Behind the body of a patrol robot, a cover closes the bay with its fuses and computer. It is also the place where kit stands and where people sit down.

Datum: the robot's centre, x forward, y left.
- The deck's outline behind x = -44 has corners at (-44, ±244), (-200, ±256) and (-283, ±145).
- The cover rests on a flat steel rim, 18 mm wide round the outside, with a cross bar whose rear edge is at x = -66. Between them lies foam, with 2 mm spacers at the screws.
- M4 nuts in the rim: (-52, ±70), (-52, ±210), (-154, ±242), (-233, ±194), (-272, ±65).
- The front lid ends at x = -42.
- Loads: 2000 N spread out, or 800 N at 35 mm from the rear edge.
- Keep sag under 5 mm; cables lie below.
- One fitter lifts it off. 100 a year.

A flat plate is the simplest thing that seals on a flat rim, so the only question is its thickness. The opening is 199 mm in its short direction and about 0.086 m² in area, so 2000 N makes 0.023 MPa. As a plate supported at its edges, 3 mm of aluminium sees 0.61 × 0.023 × 199² / 3² = 62 MPa and sags about 2 mm. At 2 mm thick the stress would be 139 MPa and the sag about 7 mm, past the limit. The 800 N load lands only 17 mm inside the rim, so most of it goes straight to the rim.

I take 5052-H32, which stands the weather and is light enough to lift off with one hand. The plate is laser-cut to the deck's own outline, with 6 mm corners, and has ten 4.5 mm holes. It has no folds: a turned-down edge would hold it off the foam. Its edges are broken on both sides before coating, since people sit there.

The model, in build123d:

```python
"""Hatch. It is also the ledge that takes a load."""

import math
from build123d import *

CLEAR = {3: 3.4, 4: 4.5, 5: 5.5, 6: 6.6, 8: 9}  # ISO 273 medium
SHEET = 2  # thickness of the deck's walls
TRAY_L = 566
DECK_L = TRAY_L
DECK_SIDE = ((DECK_L / 2, 150), (232, 224), (-200, 256), (-DECK_L / 2, 145))  # the left corners, from the front
SPLIT_X = -43
HATCH_T = 3
UP = (0, 0, 1)
DOWN = (0, 0, -1)
ON = (Align.CENTER, Align.CENTER, Align.MIN)


def holes(d, depth, places, along=DOWN, lead=0):
    with Locations(*[Plane(p, z_dir=along) for p in places]):
        Cylinder(d / 2, depth, align=ON, mode=Mode.SUBTRACT)
        if lead:
            Cone(d / 2 + lead, d / 2, lead, align=ON, mode=Mode.SUBTRACT)


def deck_plan(inset=0):
    """The deck's eight corners, counter-clockwise, so far inside its outline."""
    right = [(x, -y) for x, y in DECK_SIDE[::-1]]
    corners = [Vector(p) for p in right[-1:] + list(DECK_SIDE) + right[:-1]]
    inward = [Vector(UP).cross(q - p).normalized() for p, q in zip(corners, corners[1:] + corners[:1])]
    return [p + (m + n) * inset / (1 + m.dot(n)) for p, m, n in zip(corners, inward[-1:] + inward, inward)]


def flank(side):
    """The outside of a long wall, from the middle of its lower edge: x forward, z outward."""
    front, rear = (Vector(x, side * y) for x, y in DECK_SIDE[1:3])
    return Plane((front + rear) / 2, front - rear, Vector(UP).cross(front - rear) * side)


def deck_walls():
    """Each wall's inner face, from the middle of its lower edge, with y up and z outward; and its length. The front wall is the first."""
    plan = deck_plan(SHEET)
    return [(Plane((p + q) / 2, q - p, (q - p).cross(Vector(UP))), (q - p).length) for p, q in zip(plan, plan[1:] + plan[:1])]


CORNER_WALLS = deck_walls()[1::2]
RIM_SCREW = 11  # from the deck's outside


def cover_screws(bar, end_y, corner, along):
    """On the rim's bar, the end wall, the corner and the long wall; on both sides."""
    end = (math.copysign(DECK_L / 2 - RIM_SCREW, corner.origin.X), end_y)
    left = [*bar, end, corner.from_local_coords((0, 0, SHEET - RIM_SCREW)), *(flank(1).from_local_coords((x, 0, -RIM_SCREW)) for x in along)]
    return [(x, s * y) for x, y, *_ in left for s in (1, -1)]


HATCH_SCREWS = cover_screws([(SPLIT_X - 9, y) for y in (70, 210)], 65, CORNER_WALLS[1][0], (-170,))


def bay(edge, end, inset=0):
    """What lies of the deck's plan ahead of (1) or behind (-1) a line across it."""
    with BuildSketch() as plan:
        Polygon(*[(p.X, p.Y) for p in deck_plan(inset)], align=None)
        with Locations((edge + end * DECK_L / 2, 0)):
            Rectangle(DECK_L, 2 * DECK_L, mode=Mode.INTERSECT)
        fillet(plan.vertices(), 6)
    return plan.sketch


with BuildPart() as piece:
    extrude(bay(SPLIT_X - 1, -1), HATCH_T)
    holes(CLEAR[4], HATCH_T, [(*p, HATCH_T) for p in HATCH_SCREWS])

result = piece.part
```
